To level a row of press brake punch holders, 3,000 a year, each holder needs a piece between the beam's flat underside and its own 150 mm long seat, which slopes 1.5 degrees along the beam and lies 18.5 mm below the underside at mid-length. It slides 13 mm to each side of the middle, must support the whole seat throughout, and carries 150 kN in an oily workshop. An M8 lock screw enters it squarely from the front, 8.5 mm below the underside and reaching up to 15 mm in, and there is room for 27 mm of depth behind the flange that the screw clamps against, and for 125 mm to each side of the holder's middle.

Supporting the seat at both ends of travel sets the length: 150 + 2 x 13 = 176 mm. Pushed fully over, one end stands 101 mm from the holder's middle, inside the 125 mm allowed.

The piece is 18.5 mm thick at its screw and tapers by 1.5 degrees, so 26 mm of travel changes the height by 0.68 mm. It is 26 mm deep. Less its edge chamfers it bears over 25 x 150 mm, at an average of 150,000 / 3,750 = 40 MPa, which is modest for hardened and tempered 42CrMo4.

The taper is milled as a plain outline from bar. After heat treatment the bearing faces are ground on a sine fixture, since any error in the angle would tilt the holder. The M8 thread runs right through, so it can be tapped without a blind end. All outer edges have 0.5 mm chamfers, so that burrs do not lift it off its seat.

CAD program (FreeCAD, mm):

```python
"""Wedge. Its origin is on the lock screw's axis, in the front face:
x runs down toward the punch, y along the beam, z toward the operator.
SLOPE_X and RECESS_X (the screw's height) are measured from the holder's lower end,
which lies WORKING_HEIGHT below the beam's underside."""

from math import radians, tan
import FreeCAD as App
import Part
from FreeCAD import Vector

M8 = 8
LENGTH, WORKING_HEIGHT = 150, 100
EDGE = 0.5
SLOPE_X, SLOPE = -81.5, 1.5  # the wedge's seat in the middle, and its angle
RECESS_X = -91.5
WEDGE_W, WEDGE_T = 26, WORKING_HEIGHT + SLOPE_X
WEDGE_TRAVEL = 13  # to each side
WEDGE_L = LENGTH + 2 * WEDGE_TRAVEL
WEDGE_TOP = -WORKING_HEIGHT - RECESS_X  # from its screw


def rise(y):
    """How far the wedge's seat has dropped toward the punch at y."""
    return y * tan(radians(SLOPE))


def wedge_outline():
    end, seat = WEDGE_L / 2, WEDGE_TOP + WEDGE_T
    return [
        Vector(WEDGE_TOP, -end, 0),
        Vector(seat - rise(end), -end, 0),
        Vector(seat + rise(end), end, 0),
        Vector(WEDGE_TOP, end, 0),
    ]


outline = wedge_outline()
section = Part.Face(Part.makePolygon(outline + outline[:1]))
wedge = section.extrude(Vector(0, 0, -WEDGE_W))

# the upright corners first, then all round both faces
wedge = wedge.makeChamfer(EDGE, [e for e in wedge.Edges if e.BoundBox.ZLength > WEDGE_W / 2])
wedge = wedge.makeChamfer(EDGE, [e for e in wedge.Edges if e.BoundBox.ZLength < WEDGE_W / 2])

wedge = wedge.cut(Part.makeCylinder(M8 / 2, WEDGE_W + 2, Vector(0, 0, -WEDGE_W - 1)))

result = wedge
Part.show(result)
```
